End wall of a machine's hood, and its control panel. Datum: the outer rear bottom corner, on the deck; x forward, z up.

- Outline follows the hood's skin: 900 mm high, rear roof radius 100, front 150. The closed part is 500 mm deep. A canopy reaches x = 900 with its underside at z = 650, meeting the closed part in a 50 mm radius.
- Deck: M6 screws at x = 100 and 400, 20 mm inside the wall.
- Window pane 384 x 594 mm, centred at (250, 425).
- Touch screen at (630, 770): body 256 x 174 mm, M3 screws at 276 x 186 mm.
- 22 mm stop button at (830, 755) and reset button at (130, 775).
- Air regulator at (300, 80): body 96 x 50 mm, M4 screws 116 mm apart.
- Helps carry a 100 kg hood.
- Quantity: 100 a year.

Everything on this wall is a hole at a set place, so one laser-cut blank of 3 mm DC01 gives outline and cut-outs in a single setting. At 100 a year that needs no tool.

The wall is one piece from deck to canopy. A joint at the throat would sit exactly where the overhanging canopy bends it.

The only fold is the foot: a 35 mm flange from x = 76 to 455, with two 7.5 mm holes that give the M6 screws room to find the deck. It stops short of both corners, leaving them free for the adjoining sheets.

The window opening is 340 x 550 mm with 50 mm corners, so the pane laps it by 22 mm all round. 80 mm of sheet remains on either side of it.

Screen and regulator screw straight into the sheet. 3 mm gives M3 six turns and M4 four, enough for light panel units. The threads are masked when the welded hood is powder-coated.

The part in CadQuery (millimetres):

```python
"""Hood far end."""

import cadquery as cq

DEPTH = 500
CANOPY = 900
FRAME_Z = 800
TUBE = 40
HALF = TUBE / 2
SKIN = 3
BEND_R = 2 * SKIN
RELIEF = 7
DECK_T = 15
DECK_Z = FRAME_Z + DECK_T
ROOF_Z, CANOPY_Z, REAR_R, FRONT_R, THROAT_R = 1715, 1465, 100, 150, 50
HOOD_FLANGE = 35
REAR_FLANGE = 66
HOOD_END_SCREWS = (100, 400)
END_WINDOW = (340, 550)
END_WINDOW_AT = (250, 1240)
WINDOW_R = 50
SCREEN_AT, SCREEN_CUTOUT, SCREEN_PITCH, STOP_AT = (630, 1585), (258, 176), (276, 186), (830, 1570)
BUTTON_HOLE = 22.4
RESET_AT = (130, 1590)  # at the rear corner, in sight of the doors
DOSER_AT = (300, 895)
DOSER_CUTOUT = (98, 52)
DOSER_HOLES = [(-58, 0), (58, 0)]


def over_deck(point):
    return point[0], point[1] - DECK_Z


def pad(width, height, radius, at):
    """A rectangle, its corners rounded, through the skin of the end."""
    return cq.Workplane("XZ").center(*over_deck(at)).rect(width, height).extrude(SKIN).edges("|Y").fillet(radius)


def hood_end():
    """The inverted L with its window and foot flange."""
    roof, lip = ROOF_Z - DECK_Z, CANOPY_Z - DECK_Z
    start, end = REAR_FLANGE + 10, DEPTH - HOOD_FLANGE - 10
    top = RELIEF + 1

    sheet = (
        cq.Workplane("XZ")
        .polyline([(DEPTH, 0), (DEPTH, lip), (CANOPY, lip), (CANOPY, roof), (0, roof), (0, 0)])
        .close()
        .extrude(SKIN)
    )
    for x, z, radius in [
        (DEPTH, lip, THROAT_R),
        (CANOPY, lip, BEND_R),
        (CANOPY, roof, FRONT_R),
        (0, roof, REAR_R),
    ]:
        corner = cq.selectors.NearestToPointSelector((x, -SKIN / 2, z))
        sheet = sheet.edges("|Y").edges(corner).fillet(radius)

    relief = cq.Workplane("XY", origin=(start - SKIN, -SKIN, 0)).box(
        end - start + 2 * SKIN, 2 * SKIN, top, centered=False
    )
    flange = (
        cq.Workplane("YZ", origin=(start, 0, 0))
        .moveTo(-HOOD_FLANGE, 0)
        .lineTo(-BEND_R, 0)
        .tangentArcPoint((0, BEND_R), relative=False)
        .lineTo(0, top)
        .lineTo(-SKIN, top)
        .lineTo(-SKIN, BEND_R)
        .tangentArcPoint((-BEND_R, SKIN), relative=False)
        .lineTo(-HOOD_FLANGE, SKIN)
        .close()
        .extrude(end - start)
    )
    screws = (
        cq.Workplane("XY")
        .pushPoints([(x, -HALF) for x in HOOD_END_SCREWS])
        .circle(7.5 / 2)
        .extrude(SKIN)
    )
    return sheet.cut(relief).union(flange).cut(screws).cut(pad(*END_WINDOW, WINDOW_R, END_WINDOW_AT))


screen_holes = cq.Workplane("XZ").center(*over_deck(SCREEN_AT)).rarray(*SCREEN_PITCH, 2, 2).circle(3 / 2).extrude(SKIN)
button_holes = (
    cq.Workplane("XZ")
    .pushPoints([over_deck(STOP_AT), over_deck(RESET_AT)])
    .circle(BUTTON_HOLE / 2)
    .extrude(SKIN)
)
doser_holes = cq.Workplane("XZ").center(*over_deck(DOSER_AT)).pushPoints(DOSER_HOLES).circle(4 / 2).extrude(SKIN)

result = (
    hood_end()
    .cut(pad(*SCREEN_CUTOUT, 1.5, SCREEN_AT))  # touch screen, buttons and glue regulator
    .cut(screen_holes)
    .cut(button_holes)
    .cut(pad(*DOSER_CUTOUT, 1.5, DOSER_AT))
    .cut(doser_holes)
)
```
